- Carries a clip-on device on the deck of a busbar adapter; 40,000 a year.
- Datum: the rail's centreline, with z 0 at its top face.
- Devices fit a 35 mm top-hat rail: lips 35 mm over, 1 thick, 27 between their roots. Their feet reach down to z −5.5.
- Deck: 46 mm wide, top at z −10. A groove in each side, z −20.5 to −18.5, is 1.8 mm deep. Below it a ledge stands out.
- Deck sides also have 2.3 mm holes every 5 mm at z −14.5, for a 2.9 mm tapping screw with a head 5.5 × 2.4.
- The rail slides along the deck to suit the wiring, then one screw fixes it.
- Pulling a plug lifts the device with 100 N, shared by both lips; the narrower catch bears on 20.8 mm of lip edge.
- Nothing may stand outside 54 mm width. V-0.

This rail has to hold a standard device foot above and slide on a plastic deck below. Moulding both in one piece of PA6-GF30 V0 saves a metal rail and its fixings, and keeps bare metal away from the leads.

- **Lips:** 50 N at 4 mm overhang, on 20.8 mm of a 1 mm lip, gives 200 / 3.47 = about 58 MPa, which the glass-filled grade can bear.
- **Room below:** most of the plate lies 8 mm under the top, 2.5 mm clear of the device's feet.
- **Claws:** three on each side reach 1.6 mm into the deck's groove and take the lift, so the screw only stops sliding.
- **Screw places:** four round holes, each offset differently against the 5 mm pitch, and a slot with 4 mm of travel let the rail be fixed almost anywhere. Pockets 2.5 mm deep sink the head within the 54 mm width.
- **Windows:** openings of 4.4 × 34 mm under the lips let the mould core reach their undersides, but for the last 10 mm at each end. There the side slides that shape the screw pockets must reach in under the lips. Other openings let the opposite mould half reach the claws' upper faces.

The part in build123d (millimetres):

```python
"""Rail."""

from build123d import *

DRAFT = 0.5
WIDTH = 54
DECK_Z = 61.5
DECK_HALF = 23
DECK_HOLE_Z = 57
CLAW_Y = 21.4
RAIL_Z = 71.5
RAIL_HALF = 17.5
TROUGH_HALF = 13.5
RAIL_LIP = 1
RAIL_SEAT, RAIL_BOTTOM, RAIL_HOLE_Z = DECK_Z - RAIL_Z, -20.3, DECK_HOLE_Z - RAIL_Z
RAIL_HOLES, RAIL_POCKET_Y = (-13, -6, 12.5, 20), 24.5
RAIL_CLAWS = ((-9, -2), (19.5, 24), (27, 34))
Y = Plane.XZ
Z = Plane.XY


def poly(*corners):
    """A closed outline; a corner's third number is its radius."""
    with BuildSketch() as sketch:
        Polygon(*[c[:2] for c in corners], align=None)
        for x, y, radius in (c for c in corners if len(c) == 3):
            fillet(sketch.vertices().sort_by_distance((x, y, 0))[0], radius)
    return sketch.face()


def across_x(side):
    """The way back along the mirror image of half an outline."""
    return [(-x, *rest) for x, *rest in side[::-1]]


def rect(x0, x1, y0, y1, *radius):
    return poly(*[(x, y, *radius) for x, y in ((x0, y0), (x1, y0), (x1, y1), (x0, y1))])


def disc(at, d):
    with BuildSketch() as sketch, Locations(at):
        Circle(d / 2)
    return sketch.face()


def slot(a, b, d):
    with BuildSketch() as sketch:
        SlotCenterPoint((Vector(a) + Vector(b)) / 2, b, d)
    return sketch.face()


def prism(plane, sketch, start, end, taper=DRAFT):
    """A sketch extruded between two places on the plane's axis; it narrows toward the end."""
    axis = Vector(*map(abs, plane.z_dir))
    with BuildPart() as feature:
        extrude(Pos(axis * start) * plane.location * sketch, end - start, dir=axis)
        if taper and abs(end - start) > 3:
            walls = [face for face in feature.faces() if abs(face.normal_at().dot(axis)) < 0.5]
            draft(walls, Plane(axis * start, z_dir=axis * (end - start)), taper)
    return feature.part


def pad(plane, sketches, start, end, taper=DRAFT, both=False, mode=Mode.ADD):
    """Extrudes sketches onto the piece in hand; both: mirrored to the other side too."""
    solids = [prism(plane, s, start, end, taper) for s in (sketches if isinstance(sketches, list) else [sketches])]
    add(solids + [s.mirror(Y) for s in solids if both], mode=mode)


def cut(*feature, **words):
    pad(*feature, **words, mode=Mode.SUBTRACT)


def rail_room():
    with BuildPart() as room:
        pad(Z, rect(-20, 44, -DECK_HALF - 0.2, DECK_HALF + 0.2), RAIL_BOTTOM, RAIL_SEAT)
        pad(Z, [rect(s * (TROUGH_HALF - 0.1), s * 17.8, -17, 17) for s in (-1, 1)], RAIL_SEAT, -RAIL_LIP)
    return room.part


def claw_windows():
    return [prism(Z, rect(a, b, s * 20, s * (DECK_HALF + 0.3)), -7, RAIL_BOTTOM + 1.7) for a, b in RAIL_CLAWS for s in (-1, 1)]


side, z = WIDTH / 2, RAIL_HOLE_Z
hat = [(TROUGH_HALF, -8), (TROUGH_HALF, -RAIL_LIP), (RAIL_HALF, -RAIL_LIP), (RAIL_HALF, 0), (TROUGH_HALF - RAIL_LIP, 0, 0.5), (11, -7, 0.5)]
with BuildPart() as rail:
    pad(Y, poly((-RAIL_HALF, -8), (-RAIL_HALF, RAIL_BOTTOM), (-1.5, RAIL_BOTTOM), (-0.5, -18.6), (5, -18.6), (6, RAIL_BOTTOM),
                (38, RAIL_BOTTOM), (39.8, -16), (39.8, -9.5), (41.3, -8), (41.3, -5.9, 0.8), (38.5, -5.9, 0.8), (37.5, -8),
                *hat, *across_x(hat)), -side, side, 0)
    add([rail_room(), *claw_windows()], mode=Mode.SUBTRACT)
    pad(Z, [rect(a + 0.2, b - 0.2, CLAW_Y, DECK_HALF + 0.5) for a, b in RAIL_CLAWS], RAIL_BOTTOM, RAIL_BOTTOM + 1.7, both=True)
    pockets = [(x - 3, x + 3) for x in RAIL_HOLES] + [(26, 36)]
    cut(Y, [rect(a, b, z - 3.2, z + 3.4) for a, b in pockets], side, RAIL_POCKET_Y, both=True)
    cut(Y, [disc((x, z), 3.1) for x in RAIL_HOLES] + [slot((29, z), (33, z), 3.1)], RAIL_POCKET_Y, DECK_HALF, both=True)
    cut(Y, rect(0.8, 4.6, z - 2.8, z + 4.3), side, DECK_HALF, both=True)

result = rail.part
```
